We need the pressure tube of the cylinder that raises the boom. Measure along the cylinder from its foot pin. The end cap's shoulder is at 203 mm, and its 139.8 mm spigot reaches 10 mm into the tube. The piston's body is 139.6 mm in diameter, with seals made for a 140.2 mm bore. The gland that guides the rod reaches in from the far end to 1,080 mm, and has to be centred on the same bore as the piston. A collar goes over the tube's far end and will be bored to fit it; the collar's oil gallery starts at 1,112 mm and must stay open. Pressure is 250 bar rated, with peaks of 350. Cap and collar are welded on, and so is the holding valve's pad, which sits on the outside from 415 to 445 mm, where the piston runs. Forty a year.

Cylinder tube in S355 can be bought close to size and welds well, so the barrel is sawn to length and needs only honing.

At 160 mm outside and 140.2 mm inside the wall is 9.9 mm. The hoop stress at the bore is p (80² + 70.1²) / (80² - 70.1²) = 7.6 p: 190 MPa at 250 bar and 266 MPa at the 350 bar peaks, against a yield of 355.

The length is 907 mm, from the cap's shoulder at 203 to 1,110 mm. The far end therefore runs 30 mm past the start of the gland, so piston and gland are centred by one and the same bore, and it stops 2 mm short of the oil gallery.

There are no holes in it; the oil enters through cap and collar. Honing waits until the welding is done, because the weld heat draws the bore in.

The model, in build123d:

```python
"""Lift barrel. z runs along it from the cap's shoulder, which is 203 mm from the foot pin."""

import math
from collections import namedtuple
from functools import cache
from build123d import *

BOOM_POSE, BOOM_RANGE = 72, (-12, 78)  # above level
DIPPER_POSE = 30
HAMMER_POSE = 5.5
BOOM_FOOT, LIFT_FOOT = (-245, 868), (-505, 430)  # on the swing bracket, from the kingpost and the floor
BOOM_HEAD = (62, 2510)
LIFT_HEAD = (-238, 1885)
DIPPER_NOSE = (-2075, 305)
Pin = namedtuple("Pin", "d head flat play")
EYE_PLAY = 0.06
EYE_PIN = Pin(70, 110, 50, EYE_PLAY)
Port = namedtuple("Port", "d pitch drill stud face")  # face: the diameter of the spot face that the stud seals on
G34 = Port(26.4, 1.814, 24.5, 16, 45)
Eye = namedtuple("Eye", "r neck foot pin seat ring ball clip socket cup greased")
ARM_EYE = Eye(80, 100, 70, EYE_PIN.d, 105, 40, 49, (109, 2.5), 50, 25, (-1, 0))  # GE 70 ES-2RS, light circlip 105 x 2.5
Cushion = namedtuple("Cushion", "d length groove seat")  # groove: its depth at the tip; seat: the bore that the ring floats in
ARM_SPEAR = Cushion(55, 45, 3, 75)
LARGE_NOSE = Cushion(98, 45, 1.6, 115)
Stud = namedtuple("Stud", "d pitch length shoulder flats")  # shoulder: from the piston's face; flats: across those on the piston, for the wrench
LARGE_STUD = Stud(64, 3, 90, 110, 105)
Size = namedtuple("Size", "tube bore rod head circle screws screw collar lap flange spigot cords piston hub socket eye port spear nose stud", defaults=[None])
LARGE = Size(160, 140, 90, 200, 172, 12, 12, 110, 50, 45, 90, (20, 70), 140, 0, 120, ARM_EYE, G34, ARM_SPEAR, LARGE_NOSE, LARGE_STUD)
HONE = 0.2
STROKE_SPARE = 5
CAP_SPIGOT = 10
PORT_HOLE = 22
PORT_IN = 30
SIDE = Plane.XZ.location
BOOM = SIDE * Pos(*BOOM_FOOT) * Rot(0, 0, 90 - BOOM_POSE)
DIPPER = BOOM * Pos(*BOOM_HEAD) * Rot(0, 0, DIPPER_POSE + BOOM_POSE - 90)
HAMMER = DIPPER * Pos(*DIPPER_NOSE) * Rot(0, 0, -HAMMER_POSE - DIPPER_POSE)
Y = Vector(0, 1, 0)


def point(frame, *at):
    return (frame * Pos(*at)).position


def facing(at, z, x=None):
    """A place whose z axis points along z."""
    return Plane(origin=at, z_dir=z, x_dir=x).location


def cylinder_span(axis, foot, head, turn):
    """From pin to pin when the link has turned so many degrees about its axis."""
    return (head - axis.position).rotate(axis, turn) + axis.position - foot


Ram = namedtuple("Ram", "size frame length lengths leans start face roll valve straps outlets")


def ram(size, foot, head, pins, axis, travel, face, roll, valve=None, straps=(), outlets=(0, 180)):
    """A cylinder from foot to head; face is its gland's distance from the foot, and outlets are the ways in which its two banjos point."""
    frame = facing(foot, pins, head - foot)
    spans = [cylinder_span(axis, foot, head, turn) for turn in range(travel[0], travel[1] + 1)]
    closed, opened = (pick(span.length for span in spans) for pick in (min, max))
    leans = [math.degrees(math.atan2((head - foot).cross(span).dot(pins), (head - foot).dot(span))) for span in spans]
    start = math.floor(face - size.flange - size.spigot - size.hub - size.piston - (opened - closed) - 2 * STROKE_SPARE - CAP_SPIGOT)
    return Ram(size, frame, (head - foot).length, (closed, opened), (math.floor(min(leans) - 0.5), math.ceil(max(leans) + 0.5)), start, face, roll, valve, straps, outlets)


BOOM_AXIS, DIPPER_AXIS, TILT_AXIS = (Axis(frame.position, Y) for frame in (BOOM, DIPPER, HAMMER))
BOOM_TRAVEL = tuple(angle - BOOM_POSE for angle in BOOM_RANGE)
LIFT_RAM = ram(LARGE, point(SIDE, *LIFT_FOOT), point(BOOM, *LIFT_HEAD), -Y, BOOM_AXIS, BOOM_TRAVEL, 1215, 55, 430, (560,))


def barrel_length(r):
    """It reaches into the collar, so that its own bore centres the gland."""
    return r.face - r.size.flange - r.size.collar + r.size.lap - r.start


def hole(at, along, d, depth, tap=None, tap_depth=None, pitch=None):
    """A drilled hole; depth is that of its full diameter."""
    given = dict(at=tuple(at), along=tuple(along), d=d, depth=depth, tap=tap, tap_depth=tap_depth, pitch=pitch)
    return {key: value for key, value in given.items() if value is not None}


def drills(holes):
    """The room that the drills and taps leave."""
    rooms = []
    for h in holes:
        r, deep = h.get("ream", h["d"]) / 2, h["depth"]
        mouth = [(h["tap"] / 2, 0), (h["tap"] / 2, h["tap_depth"]), (r, h["tap_depth"])] if "tap" in h else [(r, 0)]
        top, end = [(0, 0)], deep + r / math.tan(math.radians(59))
        if "spot" in h:
            face, sunk = h["spot"]
            top, end = [(0, -sunk), (face / 2, -sunk), (face / 2, 0)], deep
        with BuildPart() as room:
            with BuildSketch(Plane.XZ):
                Polygon(*top, *mouth, (r, deep), (0, end), align=None)
            revolve(axis=Axis.Z)
        rooms.append(room.part.moved(facing(h["at"], h["along"])))
    return rooms


def steps(runs, ends=(1, 1), inside=False, start=0):
    """A line of (diameter, z) from runs of (diameter, length), with a chamfer at each end."""
    line, z = [], start
    for d, length in runs:
        line += [(d, z), (d, z + length)]
        z += length
    flare = 2 if inside else -2
    if ends[0]:
        line[:1] = [(line[0][0] + flare * ends[0], start), (line[0][0], start + ends[0])]
    if ends[1]:
        line[-1:] = [(line[-1][0], z - ends[1]), (line[-1][0] + flare * ends[1], z)]
    return line


def bored(runs, ends=(1, 1), start=0):
    return steps(runs, ends, True, start)


def turned(outside, inside=None, holes=()):
    """A round piece along z from its outer and inner line."""
    inside, drilled = inside or [(0, outside[0][1]), (0, outside[-1][1])], drills(holes)
    with BuildPart() as piece:
        with BuildSketch(Plane.XZ):
            Polygon(*((d / 2, z) for d, z in outside + inside[::-1]), align=None)
        revolve(axis=Axis.Z)
        if drilled:
            add(drilled, mode=Mode.SUBTRACT)
    return piece.part


def pipe(d, bore, length, holes=()):
    return turned(steps([(d, length)], (0, 0)), bore and bored([(bore, length)], (0, 0)), holes)


def barrel_holes(r):
    """Only a cylinder without a nose has its head port on the barrel."""
    s = r.size
    return [] if s.nose else [hole((0, s.tube / 2, barrel_length(r) - s.lap - PORT_IN), -Y, PORT_HOLE, 16)]


def barrel(r):
    return pipe(r.size.tube, r.size.bore + HONE, barrel_length(r), barrel_holes(r))


@cache
def make_lift_barrel():
    return barrel(LIFT_RAM)


result = make_lift_barrel()
```
